Purpose: to clamp a rubber wiping blade evenly on the curved rear wall of a floor scrubber's drying tool.
- The wall is 5 mm steel with tapped M5 holes, 31 mm high. The blade on it is 3 mm thick, and its outer face has a radius of 808 mm over 57 degrees.
- The screws sit 13 mm above the wall's lower edge, at 0, ±12.5 and ±25.1 degrees. They are M5 × 10 with 9.5 mm heads.
- The blade must bend freely below the wall.
- Up to 13 kPa of suction pulls the blade inward, and floor drag pulls it along.
- It is always wet with detergent. Cleaners take it off by hand at each change of blades.
- We build 500 tools a year, with one on each.

The strap spreads five screw loads along 0.8 m of soft rubber, and bare hands hold it often. I bend it from stainless flat bar of 25 × 2 mm with edges rounded to 0.5 mm. Bar leaves no cut edge along its length, and stainless needs no coating that the screws would chip. Its two ends are another matter: merely sawn off square, they would have sharp edges and corners that can cut a wet hand. So the four corners of the bar's ends are rounded to a radius of 5 mm, and the edges of the end cuts to 0.5 mm like the long ones; the last holes are 48 mm away, well clear of them.

Wall, blade and strap add up to 5 + 3 + 2 = 10 mm, exactly the screw's length, so the thread in the wall is used fully and hardly anything stands out inside.

The screws are about 177 mm apart. The strap is bent to the blade's own radius of 808 mm, so it lies on the rubber between them without being forced. The holes are 6 mm, on the middle of the bar. Its lower edge then ends 0.5 mm above the wall's, so the rubber is backed wherever it is pressed and free below.

The part in CadQuery (millimetres):

```python
"""Rear strap.

z = 0 is the strap's own lower edge, 0.5 above the wall's, so the holes lie at z = 12.5. The z axis is the centre of the bend."""

import cadquery as cq

PLATE = 5
STRAP_HIGH = 25
STRAP_EDGE, STRAP_CORNER = 0.5, 5  # the straps are handled at each change of blades: flat bar with rounded edges, and its sawn ends rounded too
REAR_ARC = (800, 57)  # radius and sweep of the suction channel's rear face
BLADE_SCREWS = (-0.44, -0.22, 0, 0.22, 0.44)  # as parts of the sweep

radius, thick, sweep, high = REAR_ARC[0] + PLATE + 3, 2, REAR_ARC[1], STRAP_HIGH

strip = (
    cq.Workplane("XZ")
    .moveTo(radius, 0)
    .rect(thick, high, centered=False)
    .revolve(sweep, (0, 0, 0), (0, 1, 0))
    .rotate((0, 0, 0), (0, 0, 1), -sweep / 2)
)

# first the four corners of its ends, then the edges all round both faces
strip = strip.edges().filter(lambda e: e.Length() < 2 * thick).fillet(STRAP_CORNER)
strip = strip.edges().filter(lambda e: e.Length() > 2 * thick).fillet(STRAP_EDGE)

hole = cq.Workplane("YZ", origin=(radius, 0, high / 2)).circle(6 / 2).extrude(12, both=True)
for k in BLADE_SCREWS:
    strip = strip.cut(hole.rotate((0, 0, 0), (0, 0, 1), k * sweep))

result = strip
```
